- Covers a row of three vents in a mower's plastic hood, above battery and electronics. It lets warm air out and keeps twigs and fingers from reaching in.
- Vents: each 86 mm across the machine and 32 mm along it, 80 mm apart between centres, with 12 mm corners.
- It lies against the underside of the hood's roof. That surface is practically flat from 56 mm inboard to 49 mm outboard of the vents' middle.
- Loads: a hand leaning on it, the hose when it is washed.
- Rain, sun, chaff.
- 300 a year.

One panel behind all three vents is quicker to bond than three, and lines itself up. The flat strip under the roof ends 49 mm outboard, so I make the panel 98 mm wide: 6 mm of bonding lap beside each vent. Its length of 202 mm leaves 5 mm beyond the outer vents, and the solid bars between the vents are bonded too.

Behind each vent lie eight slots of 40 × 5 mm, in two columns. Five millimetres stops a finger, and nearly 1,600 of the vent's 2,630 mm² stay open. The column between the slots keeps the 2 mm bars short, so they don't bend under a hand.

Aluminium 5052 is light and doesn't rust where the coating is chipped. The laser cuts outline and slots in one go. The panel is small and stiff enough to be tumbled, which takes the burrs off every slot without hand work, and is then powder-coated.

The part in build123d (millimetres):

```python
"""Vent grille."""

import math
from build123d import *

VENT_YS = (990, 1070, 1150)
VENT_SIZE = (86, 32)
GRILLE_T, GRILLE_SLOT, GRILLE_PITCH, GRILLE_COLUMN, GRILLE_LAP = 2, 5, 7, 55, 5


def mesh_slots(u, v, length, width, mode=Mode.SUBTRACT):
    columns = math.ceil(length / GRILLE_COLUMN)
    with Locations((u, v)), GridLocations(length // columns, GRILLE_PITCH, columns, int(width / GRILLE_PITCH)):
        Rectangle(length // columns - 3, GRILLE_SLOT, mode=mode)


length = VENT_SIZE[0] + 12
width = VENT_YS[2] - VENT_YS[0] + VENT_SIZE[1] + 2 * GRILLE_LAP
openings = [(0, y - VENT_YS[1], *VENT_SIZE) for y in VENT_YS]

with BuildPart() as part:
    with BuildSketch():
        RectangleRounded(length, width, 6)
        for opening in openings:
            mesh_slots(*opening)
    extrude(amount=-GRILLE_T)

result = part.part
```
